The rotor core of a permanent-magnet motor is 36 mm long and stacked from these sheets, 4,000 cores a year. It is pressed on a 22.02 mm shaft with one key, 6 mm wide, whose top lies 13.5 mm from the axis. Eight magnets in each of two rows, with an inner radius of 19.5 mm, 40 degrees of arc and edges 1 mm thick, are glued on and need locating. The rows must stand 7.5 degrees apart to soften cogging, but there is money for only one press tool. Magnets and core turn together, so the core's flux is steady.

Steady flux causes almost no eddy loss, so costly electrical steel would be wasted here. Plain DC01, 1 mm thick, needs only 36 sheets, and a compound die cuts bore and outline in one stroke.

The single tool also has to produce the skew. The keyway lies 3.75 degrees off the middle of a pole. Half the sheets go on one way and half turned over, so on the same key the two packs stand 7.5 degrees apart.

The 39 mm outline matches the magnets' inner radius. Eight ribs, 1.5 mm wide, stand in the 5 degree gaps between magnets, about 1.7 mm there, and set their spacing while the glue cures. At 0.7 mm high they stay below the magnets' edges.

The 22 mm bore is 0.02 mm tight on the shaft. The keyway is 6.04 mm wide and reaches 13.8 mm from the axis, clear of the key's top.

The part in CadQuery (millimetres):

```python
"""Rotor lamination. The keyway lies half the skew off a pole: the rear pack is turned over, and so stands the whole skew from the front one."""

import cadquery as cq

SLIP = 0.04
KEY_W = 6
HUB_KEYWAY_DEPTH = 2.8
ROTOR_SHEET = 1
POLES, SKEW, CORE_D, CORE_BORE, CORE_RIB_W, CORE_RIB_H = 8, 7.5, 39, 22, 1.5, 0.7
CORE_KEY_ANGLE = 270


def core_opening():
    """The rotor core's bore and keyway."""
    keyway = (
        cq.Workplane("XY")
        .box(CORE_BORE / 2 + HUB_KEYWAY_DEPTH, KEY_W + SLIP, ROTOR_SHEET, centered=(False, True, False))
        .edges("|Z")
        .fillet(0.3)
        .rotate((0, 0, 0), (0, 0, 1), CORE_KEY_ANGLE + SKEW / 2)
    )
    return cq.Workplane("XY").circle(CORE_BORE / 2).extrude(ROTOR_SHEET).union(keyway)


sheet = (
    cq.Workplane("XY")
    .circle(CORE_D / 2)
    .extrude(ROTOR_SHEET)
    .polarArray(CORE_D / 2, 180 / POLES, 360, POLES)  # ribs that locate the magnets
    .rect(2 * CORE_RIB_H, CORE_RIB_W)
    .extrude(ROTOR_SHEET)
    .cut(core_opening())
)

result = sheet
```
